- Side wall and main beam of a duct crawler's IP54 drive box; 120 a year.
- Positions (forward, up) from midway between the axles, mid-height; depth outward from the end walls' butt face.
- 22 mm cross tubes at (±74, 1), ending at depth 1.5: two M3 at ±4.5, 6.5 below centre; 2 mm dowel 8.3 forward, 1.5 below. Rotating 8 mm collars at (±74, 4), with 12 mm felts.
- End walls, 10 mm thick, inner faces at 52.5 and −89: M3 at (59.5, ±7), (−96, ±7), 3 mm dowels midway.
- 28 mm gearmotor at (−16, 0), face at depth −4: 16 mm pilot, four M3 on 22 mm. Outside, flush: 24 mm square flange, 3 mm thick.
- Idlers: M4 at (−41.2, 4.5); another, adjustable from (10, −7.5) to (10, 4.5), on a T-nut 9.6 x 2.3 mm, neck 6 mm. Chain pull 138 N.
- Lids 29 mm apart, M3 at depth 3, 2 mm O-rings centred at depth −1. Top: 52, −1, −52, −88; guide −31.5, −43.5. Bottom: 52, 0, −50, −88.

The plate locates nearly everything in the drive, so I mill it from 6061-T6 and anodise it black. One piece then holds the axle, motor and idler centres.

It is 6 mm thick at the ends and 10 mm between the walls. The extra 4 mm brings the inner face in to the motor, and its two shoulders set the walls' positions along the vehicle. It also gives depth for the tensioner. The T-slot has 2 mm lips, and a groove for the screw's tip goes 6.2 mm deep, which leaves a closed floor of 3.8 mm against dust. The slot is open at the lower edge, where the nut enters before the lid goes on.

The motor's pilot and the flange share one 16 mm bore, so they line up. The flange sits in a pocket 3 mm deep.

The front end is rounded about the tube. The rear end stands 1.5 mm past the wall, since a flush end would cut into the countersunk heads.

CAD program (CadQuery, mm):

```python
"""Left side plate, left as seen from the crawler's front. x runs forward, y up, z outward from the end walls' butt face."""

import cadquery as cq

PITCH = {3: 0.5, 4: 0.7}
CLEARANCE = 3.4  # M3
SINK = 6.72  # ISO 10642 heads
LEAD = 0.3  # lead-in chamfer of seats and spigots
WHEELBASE = 148
AXLE_Z = 41
AXLE_Y = WHEELBASE / 2
PLATE_T = 6
RIM_T = 10  # the walls, and the side plates between them: screws outside, O-ring inside
STEP = RIM_T - PLATE_T
FRAME_Z, FRAME_H = 37, 29  # middle and height of side plates and walls
FRONT_WALL_Y, REAR_WALL_Y = -59.5, 96  # the walls' screw lines, counted rearward
FRONT_Y, REAR_Y = FRONT_WALL_Y - PLATE_T / 2, REAR_WALL_Y + PLATE_T / 2
HULL_Y = (FRONT_Y + RIM_T, REAR_Y - RIM_T)  # the shoulders that the walls stand against
PLATE_END = REAR_Y + 1.5  # leaves an edge round the rear countersinks
WALL_SCREW_Z = (-7, 7)
EDGE_THREAD, BLIND_THREAD = 8, 7.3  # M3 in the edges; M4 that ends inside the hull's wall
DOWEL_D = 3
COVER_TOP = FRAME_Z - FRAME_H / 2
DECK_SCREW_Y = (-52, 1, 52, 88)  # counted rearward
COVER_SCREW_Y = (-52, 0, 50, 88)
TUBE_D = 22
TUBE_DROP = 3
TUBE_RECESS = 1.5
TUBE_SCREWS, TUBE_DOWEL = [(-4.5, -6.5), (4.5, -6.5)], (8.3, -1.5)  # from the tube's centre; the dowel clocks it
AXLE_HOLE = 9
FELT_D = 12
FELT_RECESS = 1.7
PIN_D = 2
MOTOR_Y = -16
PILOT_D = 16
PILOT_H = 2
MOTOR_PCD = 22
PILOT_DEPTH = PILOT_H + 0.2
FIXED_IDLER = (-41.2, 41.5)
FLANGE_W = 24
FLANGE_R = 4
FLANGE_T = 3
FLANGE_GAP = 0.2
TENSION_Y = 10
TENSION_RANGE = (29.5, 41.5)
SLOT_W, SLOT_NECK, SLOT_LIP, SLOT_H, TIP_GROOVE_W, TIP_GROOVE = 10, 6.2, 2, 2.5, 5, 6.2  # the screw's tip runs in a groove in its floor
T_NUT_W = 9.6
T_NUT_STRAIGHT = 2 * (TENSION_RANGE[0] - COVER_TOP) - T_NUT_W
SLOT_ENDS = (COVER_TOP, TENSION_RANGE[1] + T_NUT_STRAIGHT / 2)
GUIDE_SCREW_Y = (-43.5, -31.5)
GUIDE_THREAD = 5.5


def seat(d, depth):
    """A fitted bore with its lead-in."""
    return (
        cq.Workplane("XZ")
        .polyline([(0, 0), (d / 2 + LEAD, 0), (d / 2, LEAD), (d / 2, depth), (0, depth)])
        .close()
        .revolve()
    )


def tapped(body, face, points, d, thread):
    drill_depth = round(thread + 2 * PITCH[d], 1)
    for diameter, depth in ((d, thread), (d - PITCH[d], drill_depth)):
        body = body.copyWorkplane(face).pushPoints(points).hole(diameter, depth)
    return body


# Hole centres, seen from outside, from the robot's middle and the plate's mid height
tube_z = AXLE_Z - TUBE_DROP - FRAME_Z
axles = [(y, AXLE_Z - FRAME_Z) for y in (-AXLE_Y, AXLE_Y)]
tube_screws = [(y + u, tube_z + v) for y in (-AXLE_Y, AXLE_Y) for u, v in TUBE_SCREWS]
tube_dowels = [(y + TUBE_DOWEL[0], tube_z + TUBE_DOWEL[1]) for y in (-AXLE_Y, AXLE_Y)]
wall_screws = [(-y, z) for y in (FRONT_WALL_Y, REAR_WALL_Y) for z in WALL_SCREW_Z]
wall_dowels = [(-y, 0) for y in (FRONT_WALL_Y, REAR_WALL_Y)]
idler = [(FIXED_IDLER[0], FIXED_IDLER[1] - FRAME_Z)]

outside = cq.Workplane("XY", origin=(0, 0, PLATE_T))

hull = (
    cq.Workplane("XY", origin=(-HULL_Y[1], 0, -STEP))
    .box(HULL_Y[1] - HULL_Y[0], FRAME_H, STEP, centered=(False, True, False))
    .faces("<Z")
    .edges("|Y")
    .chamfer(LEAD)
)
plate = (
    cq.Workplane("XY")
    .moveTo(-PLATE_END, -FRAME_H / 2)
    .lineTo(AXLE_Y, -FRAME_H / 2)
    .threePointArc((AXLE_Y + FRAME_H / 2, 0), (AXLE_Y, FRAME_H / 2))
    .lineTo(-PLATE_END, FRAME_H / 2)
    .close()
    .extrude(PLATE_T)
    .union(hull)
)

plate = plate.copyWorkplane(outside).pushPoints(axles).hole(AXLE_HOLE)
plate = plate.copyWorkplane(outside).pushPoints(axles).hole(FELT_D, FELT_RECESS)

# Motor
flange_pocket = (
    cq.Workplane("XY", origin=(MOTOR_Y, 0, PLATE_T - FLANGE_T))
    .rect(FLANGE_W + 2 * FLANGE_GAP, FLANGE_W + 2 * FLANGE_GAP)
    .extrude(FLANGE_T)
    .edges("|Z")
    .fillet(FLANGE_R + FLANGE_GAP)
)
plate = plate.cut(flange_pocket)
pocket_floor = cq.Workplane("XY", origin=(0, 0, PLATE_T - FLANGE_T))
plate = plate.copyWorkplane(pocket_floor).pushPoints([(MOTOR_Y, 0)]).cskHole(PILOT_D, PILOT_D + 2 * LEAD, 90)
plate = (
    plate.copyWorkplane(outside)
    .center(MOTOR_Y, 0)
    .polarArray(MOTOR_PCD / 2, 45, 360, 4)
    .hole(CLEARANCE)
)

# Tensioner's T-slot
for (low, high), width, start, end in (
    (SLOT_ENDS, SLOT_NECK, 0, SLOT_LIP),
    (SLOT_ENDS, SLOT_W, SLOT_LIP, SLOT_LIP + SLOT_H),
    (TENSION_RANGE, TIP_GROOVE_W, SLOT_LIP, TIP_GROOVE),
):
    slot = (
        cq.Workplane("XY", origin=(TENSION_Y, (low + high) / 2 - FRAME_Z, PLATE_T - end))
        .slot2D(high - low + width, width, 90)
        .extrude(end - start)
    )
    plate = plate.cut(slot)

# Screws and dowels
plate = plate.copyWorkplane(outside).pushPoints(tube_screws + wall_screws).cskHole(CLEARANCE, SINK, 90)
plate = tapped(plate, outside, idler, 4, BLIND_THREAD)
plate = plate.copyWorkplane(outside).pushPoints(wall_dowels).hole(DOWEL_D)
plate = plate.copyWorkplane(outside).pushPoints(tube_dowels).hole(PIN_D)

# Seats in the inner face
for y, mouth in ((-AXLE_Y, STEP), (AXLE_Y, 0)):
    plate = plate.cut(seat(TUBE_D, TUBE_RECESS + mouth).translate((y, tube_z, -mouth)))
plate = plate.cut(seat(PILOT_D, PILOT_DEPTH).translate((MOTOR_Y, 0, -STEP)))

# Threads in the upper and lower edges
upper, lower = (
    cq.Workplane(cq.Plane(origin=(0, edge * FRAME_H / 2, PLATE_T / 2), xDir=(1, 0, 0), normal=(0, edge, 0)))
    for edge in (1, -1)
)
plate = tapped(plate, upper, [(-y, 0) for y in DECK_SCREW_Y], 3, EDGE_THREAD)
plate = tapped(plate, lower, [(-y, 0) for y in COVER_SCREW_Y], 3, EDGE_THREAD)
plate = tapped(plate, upper, [(y, 0) for y in GUIDE_SCREW_Y], 3, GUIDE_THREAD)

result = plate
```
